- Holds a car-charging plug and its coiled lead on the side of an outdoor post. 4,000 a year.
- Datum: the post's wall (x = 0, outward) and ground (z = 0).
- SAE J1772 plug: nose 43.8 across, 33.5 long, with a key 4 wide that reaches 24.8 below its axis. The mouth is at x = 29, z = 1131, and the plug draws out 40 degrees below horizontal.
- A separate catch for the plug's latch, 15.8 × 16.3 × 25, sits 24.5 above the axis and 3 to 28 behind the mouth, held by a 2.9 tapping screw from the front, 33 above the axis.
- Wall opening: 54 × 44 at z = 1139, into the mains enclosure; the holster closes it. A gasket fills 2 mm. Four M5 screws in 8 mm sleeves, 80 × 74 about z = 1160.
- The lead is 16 across. Allow 2.5 kg for its three turns, and 100 N for a driver's tug.
- The driver often aims badly. Rain must run out.

Sun and rain suggest ASA, and one moulding can join socket, hood and lead hook. It is drawn along the plug's axis, so the socket comes out true. The flange's holes lie 40 degrees askew to that and are drilled to 8.2 in a jig.

ASA falls short in one point: the holster closes a hole in the mains enclosure, and plain ASA burns. So it is moulded in a UV-stable polycarbonate rated V0 at 1.2 mm or less: the walls round socket and tunnel are 2 to 2.5 mm, but the keyway's flare thins its own to 1.4. At 98 g it weighs 11 g more than in ASA. The flange's holes are drilled dry, because cutting oil can crack polycarbonate.

The socket is 44.5 across and 35 deep, blind, and drains through its mouth because it points down. A 2 mm chamfer and a flared keyway gather a badly aimed plug. A tunnel above takes the catch.

The lead lies on the hood's roof, which slopes outward by 40 degrees. Its weight and a tug down the slope push it off with 25 × sin 40° + 100 = 116 N, so a horn, 36 wide, stands 56 mm above the roof and stops it. The horn is cored from behind, with 3 mm walls and a middle rib of 1.5 to 2 mm, to avoid a thick lump that would sink. Two 4 mm holes drain it.

The model, in build123d:

```python
"""Holster. A blind dummy J1772 inlet under a horn that carries the coiled lead.

Moulded in UV-stable polycarbonate, V0 at 1.2 mm or less: the keyway's flare leaves 1.4 of wall.

The origin is the middle of the mouth: x (u) runs outward along the plug's axis, y (v) upward and square to it, z across.
In MOUTH, x counts from the middle of the post, 120 behind the wall's face, and z from the ground.
"""

import math
from build123d import *

UP = (Align.CENTER, Align.CENTER, Align.MIN)
DOWN = (Align.CENTER, Align.CENTER, Align.MAX)
RIGHT = (Align.MIN, Align.CENTER)
DRAFT, SKIN_DRAFT, RING_DRAFT = 0.5, 1, 3  # ribs and bores, faces that show, drains and the step at the mouth
LEAN, SKIN_LEAN, RING_LEAN = (math.tan(math.radians(a)) for a in (DRAFT, SKIN_DRAFT, RING_DRAFT))
ROOT_R = 0.6
TAPPING_PILOT = 2.4
TAPPING_BOSS = 6.4
WIDTH = 240
MOUTH, PLUG_SLOPE = (149, 1131), 40
HOLSTER_R, HOLSTER_TOP, HOLSTER_WALL = 33, 45, 3
HOLSTER_EDGE, HOLSTER_BLEND = 1.2, 1
HOLSTER_DEEP, ROOF_W, ROOF_R, ROOF_T, HOOD_WALL = 80, 44, 4.5, 4.2, 2.8
HORN = [(0, 30), (0, 84), (-10, 101), (-29, 101), (-16, 77)]
HORN_W, HORN_R, HORN_RIB = 36, 6, 2
HORN_DRAIN, HORN_DRAIN_AT = 4, (47.4, 11.5)  # v and z: they let the rain out beside the latch
FLANGE_W, FLANGE_R, FLANGE_Z, FLANGE_PITCH = 100, 8, 1160, (80, 74)
GASKET_T = 2
SLEEVE_HOLE = 8.2
SOCKET_D, SOCKET_DEEP, SOCKET_WALL = 44.5, 35, 2.5  # SAE J1772 inlet
SOCKET_LEAD, KEY_LEAD = 2, 2.5  # the mouth's chamfer and the keyway's flare gather a plug that is 3 mm or 5 degrees off
DISH_R, DISH_SLOPE = 29.5, 2.5  # the face falls away below the catch, so that a sagging handle still lands beside its hook
TUNNEL_W, TUNNEL_V, TUNNEL_DEEP = 16, (24.5, 41), 28  # takes the catch
CATCH_V = 28
CATCH_SCREW_V = 33
KEY_W, KEY_V = 4, 24.8


def grid(pitch_x, pitch_y, x=0, y=0):
    """The four corners of a hole pattern about (x, y)."""
    return [(x + i * pitch_x / 2, y + j * pitch_y / 2) for j in (-1, 1) for i in (-1, 1)]


def slanted(angle):
    """The direction that points to +x and so many degrees down."""
    return Vector(1, 0, 0).rotate(Axis.Y, angle)


def side(x, y, z, way=1):
    """A place whose z faces right (way = 1) or left and whose y points up."""
    return Location(Plane((x, y, z), x_dir=(0, way, 0), z_dir=(way, 0, 0)))


def across(u):
    """The plane square to the x axis at u; its own x and y are v and z."""
    return Plane.YZ.offset(u)


PORTS = (-1, 1)  # the two sides of the horn's middle rib
HOLSTER = Location(Plane((MOUTH[0], 0, MOUTH[1]), x_dir=slanted(PLUG_SLOPE), z_dir=(0, -1, 0)))
ROOF = Plane((0, HOLSTER_TOP, 0), x_dir=(0, 0, 1), z_dir=(-LEAN, 1, 0))  # for draft, the top sinks 0.5 degrees toward the wall, measured from the plug's axis
DISH = Plane(Pos(0, TUNNEL_V[0]) * Rot(0, 0, -DISH_SLOPE) * Pos(0, -TUNNEL_V[0]) * across(0).location)  # the sunk face round the socket's mouth
SEAT = Plane(HOLSTER.inverse() * side(WIDTH / 2 + GASKET_T, 0, FLANGE_Z))  # the holster's back, in its own frame


def corners(sketch, *points):
    """The corners of a sketch that lie at these points."""
    return [sketch.vertices().sort_by_distance(point)[0] for point in points]


def creases(solid):
    """The edges at which a solid's faces meet at a sharp angle."""
    def is_sharp(edge):
        normals = [face.normal_at(edge @ 0.5) for face in solid.faces() if edge in face.edges()]
        return normals[0].get_angle(normals[-1]) > 20
    return solid.edges().filter_by(is_sharp)


def faces_in(part, plane):
    """The flat faces of a part that lie in this plane."""
    return part.faces().filter_by(plane).filter_by(lambda face: abs(plane.to_local_coords(face.center()).Z) < 0.01)


def face_in(part, plane):
    return faces_in(part, plane).sort_by(SortBy.AREA)[-1]


def pilot_hole(depth):
    """A cored hole for a 2.9 tapping screw, from z = 0 upward."""
    with BuildPart() as hole:
        Cone(TAPPING_PILOT / 2 + 0.05, TAPPING_PILOT / 2 - depth * LEAN, depth, align=UP)
    return hole.part


def hood(inset=0, roof=0, edge=HOLSTER_EDGE, end=Plane.YZ):
    """The holster's skirt, round below and narrowing to the roof; it widens toward the wall."""
    length = HOLSTER_DEEP - inset
    inset, roof = (size - length * SKIN_LEAN for size in (inset, roof))
    r, corner = HOLSTER_R - inset, Vector(HOLSTER_TOP - roof, ROOF_W / 2 - inset)
    tangent = Vector(r, 0).rotate(Axis.Z, math.degrees(math.atan2(corner.Y, corner.X) + math.acos(r / corner.length)))
    with BuildPart() as skirt:
        with BuildSketch(across(-HOLSTER_DEEP)) as outline:
            with BuildLine():
                Polyline((tangent.X, -tangent.Y), (corner.X, -corner.Y), corner, tangent)
                ThreePointArc(tangent, (-r, 0), (tangent.X, -tangent.Y))
            make_face()
            fillet(outline.vertices().group_by(Axis.X)[-1], ROOF_R - inset)
        extrude(amount=HOLSTER_DEEP + 1, taper=SKIN_DRAFT)
        split(bisect_by=end, keep=Keep.BOTTOM)
        fillet(face_in(skirt, end).edges(), edge)
    return skirt.part


def hood_room():
    """It leaves the roof a land of 3 on the gasket."""
    return hood(HOOD_WALL, ROOF_T, ROOT_R, DISH.offset(-HOOD_WALL))


def horn_pockets():
    """The horn is cored out from behind, beside a middle rib; each pocket drains at its lowest corner."""
    wall, back, top = HOLSTER_WALL, HORN[3][0] - 1, HORN[2][1]
    with BuildPart() as pockets:
        with BuildSketch(across(back)):
            RectangleRounded(2 * (top - wall), HORN_W - 2 * wall, HORN_R - wall)
            Rectangle(2 * top, HORN_RIB - 0.5, mode=Mode.SUBTRACT)
        extrude(amount=-back, taper=DRAFT)
        with BuildSketch() as profile:
            knee = (-wall, HORN[1][1] - 1)
            Polygon((-wall, 0), knee, (HORN[2][0] - wall - 0.5, top), (back, top), (back, 0), align=None)
            fillet(corners(profile, knee), 14 - wall)
        extrude(amount=HORN_W, both=True, mode=Mode.INTERSECT)
        split(bisect_by=ROOF)
        fillet([edge for pocket in pockets.solids() for edge in creases(pocket) if edge.center().X > back + 1], ROOT_R)
        with Locations(across(0)), Locations([(HORN_DRAIN_AT[0], i * HORN_DRAIN_AT[1]) for i in PORTS]):
            Cone(HORN_DRAIN / 2, HORN_DRAIN / 2 - (wall + 1) * RING_LEAN, wall + 1, align=DOWN)
    return pockets.part


def holster_socket():
    """What the plug and the catch go into: dish, lead-ins, socket, keyway, tunnel and the screw's hole."""
    with BuildPart() as socket:
        with Locations(across(0)):
            Cone(SOCKET_D / 2 - 0.2, SOCKET_D / 2 + 0.2, SOCKET_DEEP, align=DOWN)
        with BuildSketch(across(0).reverse()):
            Rectangle(KEY_V + 0.5, KEY_W + 1, align=(Align.MAX, Align.CENTER))
        extrude(amount=SOCKET_DEEP, taper=DRAFT)
        with BuildSketch(across(0).reverse()):
            with Locations((sum(TUNNEL_V) / 2, 0)):
                Rectangle(TUNNEL_V[1] - TUNNEL_V[0] + 2 * TUNNEL_DEEP * LEAN, TUNNEL_W + 2 * TUNNEL_DEEP * LEAN)
        extrude(amount=TUNNEL_DEEP, taper=DRAFT)
        fillet(face_in(socket, across(-SOCKET_DEEP)).edges(), ROOT_R)
        with BuildSketch(DISH):
            Circle(DISH_R)
        extrude(amount=HOOD_WALL, taper=-15)
        with Locations(DISH):
            Cone(SOCKET_D / 2 - 0.8, SOCKET_D / 2 + 0.2 + SOCKET_LEAD, SOCKET_LEAD + 1, align=DOWN)
        with BuildSketch(DISH.reverse()):
            Rectangle(KEY_V + 0.5 + KEY_LEAD, KEY_W + 1 + 2 * KEY_LEAD, align=(Align.MAX, Align.CENTER))
        extrude(amount=2 * KEY_LEAD, taper=30)
        with BuildSketch(across(0).reverse()):  # blunts the web between chamfer and tunnel
            Rectangle(CATCH_V, TUNNEL_W, align=RIGHT)
        extrude(amount=0.6 * SOCKET_LEAD, taper=RING_DRAFT)
        split(bisect_by=across(0), keep=Keep.BOTTOM)
        add(across(-TUNNEL_DEEP).reverse() * Pos(CATCH_SCREW_V, 0) * pilot_hole(8.5))
    return socket.part


def holster_blank():
    """The holster as it leaves the mould."""
    wall, back, top = HOLSTER_WALL, HORN[3][0] - 1, HORN[2][1]
    inside = across(-1).reverse()
    with BuildPart() as horn:
        with BuildSketch() as profile:
            root = (HORN[4][0], HOLSTER_TOP - 1)
            Polygon(*HORN, root, (back + 1, root[1]), (back + 1, HORN[0][1]), align=None)
            fillet(corners(profile, root), HORN_R)
            fillet(corners(profile, HORN[1], HORN[4]), 14)
            fillet(corners(profile, HORN[2]), 2)
        extrude(amount=HORN_W, both=True)
        with BuildSketch(across(back)):
            RectangleRounded(2 * top, HORN_W, HORN_R)
        extrude(amount=-back, taper=DRAFT, mode=Mode.INTERSECT)
        fillet(face_in(horn, across(0)).edges().sort_by(Axis.Z)[::3], HOLSTER_EDGE)
        split(bisect_by=ROOF.offset(-ROOF_T / 2))
        add(horn_pockets(), mode=Mode.SUBTRACT)
    with BuildPart() as holster:
        add(hood())
        with BuildSketch(SEAT):  # flange
            Rectangle(2 * FLANGE_W, 2 * FLANGE_W)
        extrude(amount=wall)
        fillet(face_in(holster, SEAT.offset(wall)).inner_wires().edges(), HOLSTER_BLEND)
        with BuildSketch(across(-HOLSTER_DEEP)):
            with Locations((-HOLSTER_R - 2, 0)):
                RectangleRounded(HOLSTER_R + HOLSTER_TOP + 4, FLANGE_W, FLANGE_R, align=RIGHT)
        extrude(amount=HOLSTER_DEEP + 1, taper=DRAFT, mode=Mode.INTERSECT)
        split(bisect_by=SEAT)
        split(bisect_by=ROOF, keep=Keep.BOTTOM)
        add(horn.part)
        add(hood_room(), mode=Mode.SUBTRACT)
        with BuildSketch(inside):  # walls of socket and keyway
            Circle(SOCKET_D / 2 + SOCKET_WALL + 0.2)
            Rectangle(KEY_V + SOCKET_WALL + 0.5, KEY_W + 2 * SOCKET_WALL + 1, align=(Align.MAX, Align.CENTER))
        extrude(amount=SOCKET_DEEP + SOCKET_WALL - 1, taper=DRAFT)
        with BuildSketch(inside):  # walls of the tunnel, and the boss behind it
            Rectangle(HOLSTER_TOP - 1.5, TUNNEL_W + 2 * SOCKET_WALL - 0.5, align=RIGHT)
        extrude(amount=TUNNEL_DEEP + SOCKET_WALL - 1, taper=DRAFT)
        with Locations(across(-TUNNEL_DEEP)), Locations((CATCH_SCREW_V, 0)):
            Cone(TAPPING_BOSS / 2, TAPPING_BOSS / 2 + 0.2, 10.5, align=DOWN)
        add(holster_socket(), mode=Mode.SUBTRACT)
    return holster.part


with BuildPart() as holster:
    add(holster_blank())
    with Locations(SEAT), Locations(grid(*FLANGE_PITCH)):
        Cylinder(SLEEVE_HOLE / 2, HOLSTER_WALL, align=UP, mode=Mode.SUBTRACT)

result = holster.part
```
